A servo motor's rotor needs a ring at each end of its magnets, to close them in and to give up metal when the rotor is balanced.

- Shaft seat: 10.017 to 10.025 mm, steel. The ring must hold by itself up to 155 °C at 5000 rpm.
- Axial place: the front ring fills the 1.5 mm between a 12 mm shaft collar and the rotor core. Behind the rear end of the core, 2 mm are free.
- The magnets' ends lie between radii 7.2 and 9.3 mm.
- The rotor turns in a 19.5 mm bore.
- The ring must not lead the magnets' field from pole to pole.
- Both rings go on from the rear of the shaft.
- Quantity: 40,000 a year, two to a motor.

Steel would short the magnets' ends, so the ring is brass: non-magnetic, dense enough for small balancing holes to count, and quick to turn. C360 tube is reamed and parted off.

Warm brass grows more than the shaft. From 20 to 155 °C a 10 mm seat loosens by about 9 × 10⁻⁶ × 10 × 135 = 0.012 mm. The bore is therefore 9.99 H6, which gives 0.018 to 0.035 mm of interference cold and still some grip hot.

The ring is 1.5 thick, to fill the gap at the collar, and the same piece fits the rear. At 18 mm outside it covers most of the magnets' ends and stays 0.75 mm clear of the bore. The 4 mm of width between bore and rim is left plain for drilling. One face has 0.3 mm chamfers, which lead it onto the shaft.

CAD program (FreeCAD, mm):

```python
"""Balance ring. Closes each end of the magnets, and is drilled to balance the rotor."""

import FreeCAD as App
import Part
from FreeCAD import Vector

LEAD_IN = 0.3
BALANCE_D, BALANCE_T = 18, 1.5
BALANCE_BORE = 9.99  # tighter than the core on the same seat, since warm brass grows more than the shaft

balance = Part.makeCylinder(BALANCE_D / 2, BALANCE_T)
balance = balance.cut(Part.makeCylinder(BALANCE_BORE / 2, BALANCE_T + 2, Vector(0, 0, -1)))
balance = balance.makeChamfer(LEAD_IN, [e for e in balance.Edges if e.CenterOfMass.z < 0.01])

result = balance
Part.show(result)
```
